- Top cross-piece of a robot's lift tower: joins two uprights, steadies a ball screw and holds the cover.
- Datum: the screw axis and the tower's top plane; depths are below that plane.
- Uprights: inner faces at ±38 mm. At depth 7, each has M5 screws 5.5 ahead and 6.5 behind the axis, and 6 mm dowels 16 ahead and 17 behind.
- Bearing 6002 (15 x 32 x 9), lower face at depth 11, free to move axially as the screw warms. The screw is Ø20.
- The ball nut stops at depth 21. A rubber ring, Ø30 x 5, must fit above it with 2 mm to spare.
- The carriage's guide block runs up past the front, beside one upright, to depth 5. Its rear side is 23 ahead of the axis.
- Cover: inner wall 26.5 behind the axis, falling away 2° to each side; four M4 at ±10 and ±23, depth 7.
- Worst load: 1035 N upward through the rubber. 300 a year.

The height is settled first: 21 mm down to the nut, less 5 of rubber and 2 of clearance, leaves 14. A 14 mm block of 6061, milled to shape, does all four jobs.

The bearing's seat is Ø32 and 12 deep. The outer ring sits 1 mm above its floor, so it can slide either way. Below it a Ø22 hole passes the screw and leaves a lip only 2 thick, on which the rubber pushes. With 1035 N about 3.2 mm inside the seat's wall, the lip bends at 6 x 1035 x 3.2/(π x 32 x 2²) = 49 MPa, which 6061-T6 stands.

Dowel holes and M5 threads enter the sides at mid-height. The dowel holes are measured from the bearing seat, because they set the screw fore and aft. So are the side faces, 38 each way, which set it between the uprights. The rear face follows the cover's 2° slopes, so its four screws pull the sheet flat.

The model, in OpenSCAD:

```openscad
// Screw head. It ties the uprights, holds the floating bearing and the upper buffer, and takes the cover's screws.
// The screw's axis is x = y = 0 and the front looks to -x. z = 0 is the underside, so the tower's top plane is at z = 14.
// SCREW_X and TOWER_X alone are measured from the robot's elbow axis.

$fn = 96;
eps = 0.01;

PITCH = [[3, 0.5], [4, 0.7], [5, 0.8], [6, 1], [8, 1.25], [10, 1.5]];
LEAD_IN = 0.5;
DOWEL = 6;
DOWEL_HOLE = 8.5;
TIGHT = 0.02;
SCREW_X = -375;
TOWER_X = -345.5;
COVER_WALL = 3;
COVER_SCREW_YS = [10, 23];
COVER_DRAFT = 2;
SCREW_BEARING_OD = 32;
SCREW_PASS = 22;
BASE_FRONT = -22;
UPRIGHT_Y = 38;
UPRIGHT_EDGE = 7;
UPRIGHT_BOLTS = [-5.5, 6.5];
UPRIGHT_DOWELS = [-16, 17];
UPRIGHT_TAP = 14.5;
HEAD_T = 14;
HEAD_SEAT = 12;
HEAD_TAP = 8;

// Where the tower's rear wall lies at y.
function cover_back(y, inset = 0) = TOWER_X - inset - abs(y) * tan(COVER_DRAFT);

module hole(d, depth) {
    translate([0, 0, -depth])
        cylinder(d = d, h = depth + eps);
}

module seat(d, depth) {
    hole(d, depth);
    translate([0, 0, -LEAD_IN])
        cylinder(r1 = d / 2, r2 = d / 2 + LEAD_IN + eps, h = LEAD_IN + eps);
}

module tapped(d, depth) {
    pitch = lookup(d, PITCH);
    hole(d, depth);
    hole(d - pitch, depth + 3 * pitch);
}

module dowelled() {
    hole(DOWEL - TIGHT, DOWEL_HOLE);
    hole(DOWEL - 0.2, DOWEL_HOLE + 1);
}

module upright_places(xs, z) {
    for (x = xs, side = [-1, 1])
        translate([x, side * UPRIGHT_Y, z])
            rotate([-90 * side, 0, 0])
                children();
}

module head_taps() {
    for (side = [-1, 1], y = COVER_SCREW_YS)
        translate([cover_back(y, COVER_WALL) - SCREW_X, side * y, HEAD_T / 2])
            rotate([0, 90, side * COVER_DRAFT])
                children();
}

module screw_head_plan() {
    polygon([
        [BASE_FRONT, -UPRIGHT_Y],
        for (y = [-UPRIGHT_Y, 0, UPRIGHT_Y]) [cover_back(y, COVER_WALL + 0.05) - SCREW_X, y],
        [BASE_FRONT, UPRIGHT_Y]
    ]);
}

difference() {
    linear_extrude(HEAD_T)
        screw_head_plan();
    translate([0, 0, HEAD_T]) {
        seat(SCREW_BEARING_OD, HEAD_SEAT);
        hole(SCREW_PASS, HEAD_T + eps);
    }
    upright_places(UPRIGHT_BOLTS, HEAD_T - UPRIGHT_EDGE)
        tapped(5, UPRIGHT_TAP);
    upright_places(UPRIGHT_DOWELS, HEAD_T - UPRIGHT_EDGE)
        dowelled();
    head_taps()
        tapped(4, HEAD_TAP);
}
```
